An overhead handling gantry stands on four hollow steel posts. This part is the foot of a post and passes its load to the floor.

- The post is 127 mm square and stands upright on the part's centre. It is closed at the top, so air that heats up inside during fabrication must get out through the foot.
- Four ribs, 12.7 mm thick, stand on the part against the middle of each post face and reach 67 mm out from it.
- The concrete floor has four M16 anchors on a 200 mm square round the post's axis, with levelling shims.
- Load: 2.6 kN down. When the bridge runs into its end stops, 9.5 kN sideways, 8 kN up or down and 3.7 kN m of bending come on top.
- Dry indoor workshop.
- 120 needed a year.

The bending decides the thickness. Two anchors hold 3.7 kN m over 232 mm to the far edge, and about 5 kN of the lift, so together they pull 21 kN. They sit 36.5 mm outside the post's face. Across a 265 mm wide plate, 15.88 mm thick, that gives 69 MPa even without help from the ribs. The far edge bends the plate more. When the post is pushed down with 10.6 kN in all, the floor presses there with 20.5 kN, 69 mm outside the post's face, which gives 127 MPa, again without the ribs. S235 yields at 235 MPa, so it carries both.

The ribs end 130.5 mm from the centre, so the plate is 265 mm square and just holds them. The anchor holes are 18 mm, which leaves M16 anchors some play for errors in the floor. They lie in the open corners between the ribs, where a spanner reaches them.

A 16 mm hole in the centre opens into the post and lets its air out while the joint is welded. The plate is flat, with plain holes and 5 mm corners, so a laser cuts it complete without any tooling. It is welded to post and ribs and painted with them.

The part in build123d (millimetres):

```python
"""Base plate."""

from build123d import *

BASE, BASE_T, BASE_R = 265, 15.88, 5
ANCHOR_PITCH, ANCHOR_D = 200, 18  # for the buyer's M16 anchors, over levelling shims; the gantry runs only when anchored
POST_VENT_D = 16  # in the base plate, under the post: lets the air out while the post is welded shut


def grid(pitch_x, pitch_y, x=0, y=0):
    """Four points round (x, y)."""
    return [(x + i * pitch_x / 2, y + j * pitch_y / 2) for i in (-1, 1) for j in (-1, 1)]


width = BASE
length = BASE
thickness = BASE_T
radius = BASE_R
holes = [(ANCHOR_D, grid(ANCHOR_PITCH, ANCHOR_PITCH)), (POST_VENT_D, [(0, 0)])]

with BuildPart() as plate:
    with BuildSketch():
        RectangleRounded(width, length, radius)
    extrude(amount=thickness)
    for d, points in holes:
        with Locations(*points):
            Hole(d / 2)

result = plate.part
```
